Please design the upper shell of a window robot, used wet and outdoors; 60,000 a year.

Origin: robot's centre, on the seam. The outline there is two 71.5 mm radii, 152 mm apart in y, joined by 365 mm arcs. The top may reach z 36. The lower shell has a locating rebate 2.2 mm deep, 1.05 mm inside the outline. Screws of 2.9 mm come up at (-57.2, -26.3), (58.5, 34.5), ±(-52, 112) and ±(19, 136.5).

A strap lies along the top. Its stud has a 6.2 mm neck and an 11 mm washer beneath, slides from y -98 to -84, and pulls 77 N, 41 N of it upward. At y 87.5 a button frame needs a rounded hexagon, 27 x 40.3 mm, with 4.5 mm notches at (±14, ±6). Its circuit board rests at z 20.5.

The lead's square neck, 7.4 mm, leaves at y -138.6, z 19.5, rising 40°; its 13 mm flange mustn't turn. Hold down a battery (57 x 53 mm at (3.5, -65), top z 23.8) and a tank (x 33.5 to 63.5, y -105 to -21, top z 14).

One ABS moulding with 2 mm walls does all of this. The skirt and bevel lean inward as they rise to a flat top at z 29.5, so the shell draws straight off its core.

A lip 2 mm deep drops into the rebate, and six bosses, tied to the wall by webs, take the screws. The other jobs are ribs that hang from the roof. A frame surrounds the battery, and cross ribs end 0.1 mm over battery and tank. Two ribs stop the button's board, and two cheeks stop the lead's flange from turning.

The stud runs in a slot 6.6 mm wide. Its washer overlaps the edges by about 27 mm² in all, so 41 N presses with 1.5 MPa. A rib on each side of the slot stiffens the roof.

The lead's hole is at a slant, but core and cavity meet across it, so no slide is needed. The sprue is in the middle of the top, where the strap hides its mark.

The model, in CadQuery:

```python
"""Top cover. Heights are measured from the glass, so the seam, the brief's z 0, lies at z 40 here."""

import math
import cadquery as cq

WALL = 2
RIB = 1.4
RIB_DRAFT = 0.6
BOSS_D = 6.2
PILOT_D = 2.3
WHEEL_Y, LOBE_R, WAIST_R = 76, 71.5, 365
WAIST_CENTRE = math.sqrt((LOBE_R + WAIST_R) ** 2 - WHEEL_Y ** 2)
SEAM = 40
TOP = 69.5
CEILING = TOP - WALL
LIP_H, LIP_INSET = 2, 1.2
WAIST_ROWS = [(0, 5.9, 56, 0.7, 12.7), (16, 5.3, 55.4, 0.7, 12.5), (32, 4.1, 54, 0.6, 11.9),
              (48, 2.7, 52.3, 0.4, 11.2), (62, 1.5, 51, 0.2, 11.3)]  # by y
LOBE_ROWS = [(0, 0.7, 50, 0, 13.4), (15, 0.5, 49.5, 0, 16.2), (30, 0.5, 49.5, 0, 18.8), (45, 0.5, 49.5, 0, 20.1),
             (60, 0.5, 49.5, 0, 19.7), (75, 0.5, 49.5, 0, 18.3), (90, 0.5, 49.5, 0, 17.4)]  # by angle


def both_ends(places):
    """Places at the button end, and the same turned half round."""
    return [*places, *[(-x, -y) for x, y in places]]


CASE_SCREWS = [(-57.2, -26.3), (58.5, 34.5), *both_ends([(-52, 112), (19, 136.5)])]
BUTTON_Y, STUD_Y = 87.5, -98
CAP_HALF_W = 9.9
CAP_TIP = 18.2
CAP_SLOPE = 34
CAP_R = 8
SLEEVE_OUT = 3.4
STUD_NECK_D = 6.2
STUD_TRAVEL = 14
STUD_PLAY = 0.2
WASHER_D = 11
BEZEL_SCREWS = [(x, y) for x in (-14, 14) for y in (-6, 6)]
BEZEL_BOSS_D = 4.2
SWITCH_BOARD_TOP = 60.5
CORD_Z = 59.5
CORD_NECK = (7.4, 7.4, 2.2)
CORD_FLANGE = 13
TIP_RUN, TIP_RISE = LOBE_ROWS[-1][4] - LOBE_ROWS[-1][1], TOP - LOBE_ROWS[-1][2]
CORD_ANGLE = math.degrees(math.atan2(TIP_RUN, TIP_RISE))
CORD_Y = -(WHEEL_Y + LOBE_R - LOBE_ROWS[-1][4] + (TOP - CORD_Z) * TIP_RUN / TIP_RISE)


def polar(r, angle, about=(0, 0)):
    return about[0] + r * math.cos(math.radians(angle)), about[1] + r * math.sin(math.radians(angle))


DOME_TOP = 48
TANK_WALL = 1.5
TANK_TOP = 52.5
BATTERY_AT, BATTERY_SIZE, TAPE_T = (3.5, -65), (57, 53, 14.8), 1
BATTERY_Z = DOME_TOP + TAPE_T


def taper(height, draft):
    return abs(height) * math.tan(math.radians(draft))


def drafted(outline, z0, z1, draft=RIB_DRAFT):
    """Extrudes an outline from z0 up or down to z1, narrowing by the draft."""
    return cq.Workplane("XY", origin=(0, 0, z0)).placeSketch(outline).extrude(z1 - z0, taper=draft)


def posts(places, d, z0, z1, draft=RIB_DRAFT):
    """Round bosses or holes from z0 to z1: d across at z1, wider toward z0 by the draft."""
    radii = (d / 2 + taper(z1 - z0, draft), d / 2)[::1 if z1 > z0 else -1]
    cone = cq.Solid.makeCone(*radii, abs(z1 - z0))
    return (
        cq.Workplane("XY", origin=(0, 0, min(z0, z1)))
        .pushPoints(places)
        .eachpoint(lambda at: cone.moved(at), True)
    )


def bars(places, length, width):
    """Rectangles at (x, y, turn)."""
    spots = [cq.Location((x, y, 0), (0, 0, 1), turn) for x, y, turn in places]
    return cq.Sketch().push(spots).rect(length, width)


def plan(workplane, inset=0):
    """Two lobes joined by tangent waist arcs."""
    r, waist = LOBE_R - inset, WAIST_CENTRE - WAIST_R - inset
    x, y = r * WAIST_CENTRE / (LOBE_R + WAIST_R), WHEEL_Y * (1 - r / (LOBE_R + WAIST_R))
    return (
        workplane.moveTo(x, y)
        .threePointArc((0, WHEEL_Y + r), (-x, y))
        .threePointArc((-waist, 0), (-x, -y))
        .threePointArc((0, -WHEEL_Y - r), (x, -y))
        .threePointArc((waist, 0), (x, y))
        .close()
    )


def bezel_opening(z0, z1):
    """Room for the bezel's sleeve and bosses."""
    grow = SLEEVE_OUT + 0.2
    half, tip = CAP_HALF_W + grow, CAP_TIP + grow / math.cos(math.radians(CAP_SLOPE))
    side = tip - half * math.tan(math.radians(CAP_SLOPE))
    base = cq.Workplane("XY", origin=(0, BUTTON_Y, z0))
    sleeve = (
        base.polyline(both_ends([(half, side), (0, tip), (-half, side)]))
        .close()
        .extrude(z1 - z0)
        .edges("|Z")
        .fillet(CAP_R + grow)
    )
    bosses = base.pushPoints(BEZEL_SCREWS).circle(BEZEL_BOSS_D / 2 + 0.15).extrude(z1 - z0)
    return sleeve.union(bosses)


def cover_line(level):
    """A closed line round the cover; level(crease inset, crease z, hollow, top inset) gives its inset and height."""
    quarter = []
    for y, *row in WAIST_ROWS:
        out = cq.Vector(math.sqrt(WAIST_R ** 2 - y ** 2) / WAIST_R, -y / WAIST_R, 0)
        quarter.append((cq.Vector(WAIST_CENTRE, 0, 0) - out * WAIST_R, out, row))
    for angle, *row in LOBE_ROWS:
        out = cq.Vector(*polar(1, angle), 0)
        quarter.append((cq.Vector(0, WHEEL_Y, 0) + out * LOBE_R, out, row))

    def all_round(points):
        half = points[::-1] + [cq.Vector(p.x, -p.y, p.z) for p in points[1:]]
        return half + [cq.Vector(-p.x, p.y, p.z) for p in half[-2:0:-1]]

    seam = all_round([at for at, _, _ in quarter])
    run = [0]
    for a, b in zip(seam, seam[1:] + seam[:1]):
        run.append(run[-1] + (b - a).Length)
    points = all_round([at - out * level(*row)[0] + cq.Vector(0, 0, level(*row)[1]) for at, out, row in quarter])
    return cq.Wire.assembleEdges([cq.Edge.makeSpline(points, periodic=True, parameters=run)])


def skinned(*bands):
    """A solid closed by flat ends round bands of lines, each band one smooth face."""
    sides = [
        face
        for band in bands
        for face in cq.Solid.makeLoft(band, len(band) == 2).Faces()
        if face.geomType() != "PLANE"
    ]
    ends = [cq.Face.makeFromWires(bands[0][0]), cq.Face.makeFromWires(bands[-1][-1])]
    return cq.Solid.makeSolid(cq.Shell.makeShell([ends[0], *sides, ends[1]])).fix()


def cover_skin():
    """Skirt, bevel and rounded brow."""
    seam = cover_line(lambda c, z, h, t: (0, SEAM))
    crease = cover_line(lambda c, z, h, t: (c, z))
    belly = cover_line(lambda c, z, h, t: ((c + t) / 2 + h, (z + TOP) / 2))
    brow = cover_line(lambda c, z, h, t: (t - 0.8 * (t - c) / (TOP - z), TOP - 0.8))
    crown = cover_line(lambda c, z, h, t: (t + 0.1, TOP - 0.22))
    top = cover_line(lambda c, z, h, t: (t + 0.9, TOP))
    return skinned([seam, crease], [crease, belly, brow], [brow, crown, top])


def cover_room(wall=WALL):
    """What lies more than a wall inside the cover."""
    mouth = cover_line(lambda c, z, h, t: (1.1 * wall, SEAM - LIP_H - 1))
    seam = cover_line(lambda c, z, h, t: (1.15 * wall, SEAM + 0.5))
    crease = cover_line(lambda c, z, h, t: (c + wall, z - 0.3 * wall))
    belly = cover_line(lambda c, z, h, t: ((c + t) / 2 + h + 0.8 * wall, (z + TOP) / 2 - 0.65 * wall))
    top = cover_line(lambda c, z, h, t: (t + 0.55 * wall, TOP - wall))
    return skinned([mouth, seam], [seam, crease], [crease, belly, top])


def wall_webs(length, width):
    """Webs that tie the case bosses to the outer wall."""
    ways = [math.degrees(math.atan2(y - math.copysign(WHEEL_Y, y) if abs(y) > WHEEL_Y else 0, x)) for x, y in CASE_SCREWS]
    return bars([(*polar(length / 2, way, at), way) for at, way in zip(CASE_SCREWS, ways)], length, width)


def make_top_cover():
    slot_y, battery_top = STUD_Y + STUD_TRAVEL / 2, BATTERY_Z + BATTERY_SIZE[2]
    length, width = BATTERY_SIZE[0] + 2.2, BATTERY_SIZE[1] + 2.2
    room = (
        cq.Workplane(obj=cover_room())
        .cut(posts(CASE_SCREWS, BOSS_D - 0.4, TOP, SEAM))
        .cut(drafted(wall_webs(9, RIB + 0.5), TOP, SEAM + 1))
        .cut(drafted(bars([(s * (WASHER_D / 2 + 1.2), slot_y + 1, 90) for s in (-1, 1)], 30, RIB), TOP, CEILING - 3))
        .cut(drafted(bars([(x, BUTTON_Y, 90) for x in (-18, 18)], 24, RIB), TOP, SWITCH_BOARD_TOP))
        # Cheeks that keep the cord relief's flange from turning
        .cut(drafted(bars([(s * (CORD_FLANGE / 2 + 1), CORD_Y, 90) for s in (-1, 1)], 18, RIB + 0.4), TOP, CORD_Z - 8))
        # A frame round the battery, and ribs that hold battery and tank down
        .cut(drafted(bars([(BATTERY_AT[0] + s * length / 2, BATTERY_AT[1], 90) for s in (-1, 1)], 40, RIB),
                     TOP, battery_top - 5))
        .cut(drafted(bars([(BATTERY_AT[0] + x, BATTERY_AT[1] + s * width / 2, 0) for s in (-1, 1) for x in (-17, 15)], 10, RIB),
                     TOP, battery_top - 5))
        .cut(drafted(bars([(BATTERY_AT[0], BATTERY_AT[1] + y, 0) for y in (-10.5, 14)], length, RIB), TOP, battery_top + 0.1))
        .cut(drafted(bars([(57, y, 0) for y in (-50, -85)], 22, RIB), TOP, TANK_TOP + TANK_WALL + 0.1))
    )

    lip = plan(cq.Workplane("XY", origin=(0, 0, SEAM)), LIP_INSET)
    lip = plan(lip.workplane(offset=-LIP_H, origin=(0, 0, SEAM)), LIP_INSET + taper(LIP_H, 2)).loft(ruled=True)

    # Drafted blind holes for thread-forming screws, with a chamfered mouth
    pilot_d, spread = PILOT_D - 0.05, taper(14, RIB_DRAFT)
    pilots = posts(CASE_SCREWS, pilot_d - spread, SEAM, SEAM + 14)
    lead_in = posts(CASE_SCREWS, pilot_d + spread - 0.02, SEAM, SEAM + 0.3, 45)

    # the stud's slot
    slot = (
        cq.Workplane("XY", origin=(0, slot_y, CEILING))
        .slot2D(STUD_TRAVEL + STUD_NECK_D, STUD_NECK_D + 2 * STUD_PLAY, 90)
        .extrude(WALL)
    )
    neck_length, neck_width, neck_r = CORD_NECK
    cord_hole = (
        cq.Workplane("XY", origin=(0, CORD_Y, CORD_Z))
        .transformed(rotate=(90 - CORD_ANGLE, 0, 0))
        .placeSketch(cq.Sketch().rect(neck_length, neck_width).vertices().fillet(neck_r))
        .extrude(2 * WALL, both=True)
    )

    return (
        cq.Workplane(obj=cover_skin())
        .union(lip)
        .cut(room)
        .cut(pilots)
        .cut(lead_in)
        .cut(bezel_opening(CEILING - 0.5, TOP + 1))
        .cut(slot)
        .cut(cord_hole)
    )


result = make_top_cover()
```
